Between a servo's motor and its circuit board there are 0.3 mm of air, and solder joints on the board could touch the metal motor. Something has to keep them apart for good.

Positions are from the motor's axis. The rear face is flat out to a radius of 7.7 mm. Pins leave it and pass straight into the board: three of 0.8 mm at x 5.8, y 0 and ±3.2; five of 0.4 mm at x -7, y 0, ±1.27 and ±2.54; and one of 0.4 mm at x -2.5, y -7. These must stay free. The part is fitted to the motor before the motor goes into its case, so it must stay put by itself.

The supply is 8.4 V and the surroundings reach about 70 °C. Yearly quantity 5,000.

At 8.4 V any unbroken plastic sheet insulates, so handling and space decide. I use clear self-adhesive PET, 0.2 mm thick: stiff enough to place by hand, with 0.1 mm left to the board.

A full disc would need nine holes lined up with the pins. A plain rectangle between the pin rows needs none. It is 10.4 mm along x and 12.8 mm along y, centred on the axis. That leaves 0.2 mm to the thick pins, 1.6 mm to the row of five and 0.4 mm to the single one.

The corners are rounded to 3 mm. Their outermost points then lie 7.05 mm from the axis, so the whole film sticks to the flat face and no corner hangs over its edge to lift. The outline is die-cut from sheet.

CAD program (FreeCAD, mm):

```python
"""Insulating film. It covers the motor's rear between the two rows of pins."""

import FreeCAD as App
import Part
from FreeCAD import Vector

FILM_L, FILM_W, FILM_T, FILM_R = 10.4, 12.8, 0.2, 3

film = Part.makeBox(FILM_L, FILM_W, FILM_T, Vector(-FILM_L / 2, -FILM_W / 2, 0))
corners = [e for e in film.Edges if abs(e.CenterOfMass.z - FILM_T / 2) < 1e-6]
film = film.makeFillet(FILM_R, corners)

result = film
Part.show(result)
```
